- One layer of a servo motor's stator, whose stack is 78 mm long. Datum: shaft axis.
- Housing: aluminium bore of 130 JS7. The stack must still grip in it at 130 °C.
- A 6 mm pin, centred on the 130 mm circle at 270°, sets the stack's angle.
- Rotor: 72 mm across, six poles, 0.85 T at the air gap, 3,000 rpm, so the field alternates at 150 Hz.
- Winding: nine coils of 38 turns, each lying in two slots three apart. The wire is 1.25 mm, 1.35 over its enamel, and is drawn in from the bore. Insulation of 0.25 mm lines each slot, and a 0.5 mm cap closes it.
- Peak torque on the stack: 22 N m.
- 312,000 sheets a year for 2,000 motors.

At 150 Hz eddy currents decide the material: M400-50A electrical steel, 0.5 mm thick. At this number a progressive die punches pilots, slots and bore, then blanks the rim.

The bore is 74 mm, which leaves 1 mm of air round the rotor. Eighteen slots serve the nine coils. The teeth are parallel, 6.8 mm wide, and carry 0.85 × 12.9 / (6.8 × 0.97) = 1.66 T. Behind the slots 11 mm of yoke remains and carries about 1.0 T.

The slot mouth is 2.6 mm, so the wire slips through. The slot's round bottom suits a formed liner, and the copper fills about 40% of the lined slot.

The rim is 130.24 ±0.055 mm, so that the stack can be shrunk into the housing. Aluminium outgrows steel by about 0.16 mm here at 130 °C, and the loosest pair starts 0.165 mm tight. The pin's half-round notch stands behind a slot, where about 7.8 mm of yoke is left.

The model, in build123d:

```python
"""Stator sheet."""

from math import cos, radians, sin, tan
from build123d import *

STATOR_GRIP = 0.24  # shrink fit: the loosest pair, 0.165, still grips at 130 C
STATOR_D = 130
STATOR_BORE = 74
SHEET_T = 0.5
SLOTS, TOOTH_W, SLOT_MOUTH_W, SLOT_TOP_R, SLOT_ROUND_AT = 18, 6.8, 2.6, 38.6, 49
SLOT_FLARE = 180 / SLOTS
SLOT_ROUND_R = SLOT_ROUND_AT * sin(radians(SLOT_FLARE)) - TOOTH_W / 2
STATOR_PIN_D = 6
STATOR_PIN_AT = (0, -STATOR_D / 2)
NOTCH_PLAY = 0.1


def polar(radius, angle, z=0):
    return Vector(radius * cos(radians(angle)), radius * sin(radians(angle)), z)


def slot_outline(inset, top):
    """A round-bottomed slot along +x between parallel-sided teeth, from radius top outward."""
    radius = SLOT_ROUND_R - inset
    flank = Vector(SLOT_ROUND_AT, 0) + polar(radius, 90 + SLOT_FLARE)
    half = flank.Y - (flank.X - top) * tan(radians(SLOT_FLARE))
    with BuildSketch() as outline:
        with BuildLine():
            Polyline((flank.X, flank.Y), (top, half), (top, -half), (flank.X, -flank.Y))
            ThreePointArc((flank.X, -flank.Y), (SLOT_ROUND_AT + radius, 0), (flank.X, flank.Y))
        make_face()
    return outline.sketch


def stator_slot():
    """The slot with its mouth, which runs on into the bore."""
    with BuildSketch() as slot:
        add(slot_outline(0, SLOT_TOP_R))
        with Locations((SLOT_TOP_R, 0)):
            Rectangle(2 * SLOT_MOUTH_W, SLOT_MOUTH_W)
    return slot.sketch


slot = stator_slot()
with BuildPart() as sheet:
    with BuildSketch():
        Circle((STATOR_D + STATOR_GRIP) / 2)
        Circle(STATOR_BORE / 2, mode=Mode.SUBTRACT)
        with PolarLocations(0, SLOTS, SLOT_FLARE):
            add(slot, mode=Mode.SUBTRACT)
        with Locations(STATOR_PIN_AT):
            Circle((STATOR_PIN_D + NOTCH_PLAY) / 2, mode=Mode.SUBTRACT)
    extrude(amount=SHEET_T)

result = sheet.part
```
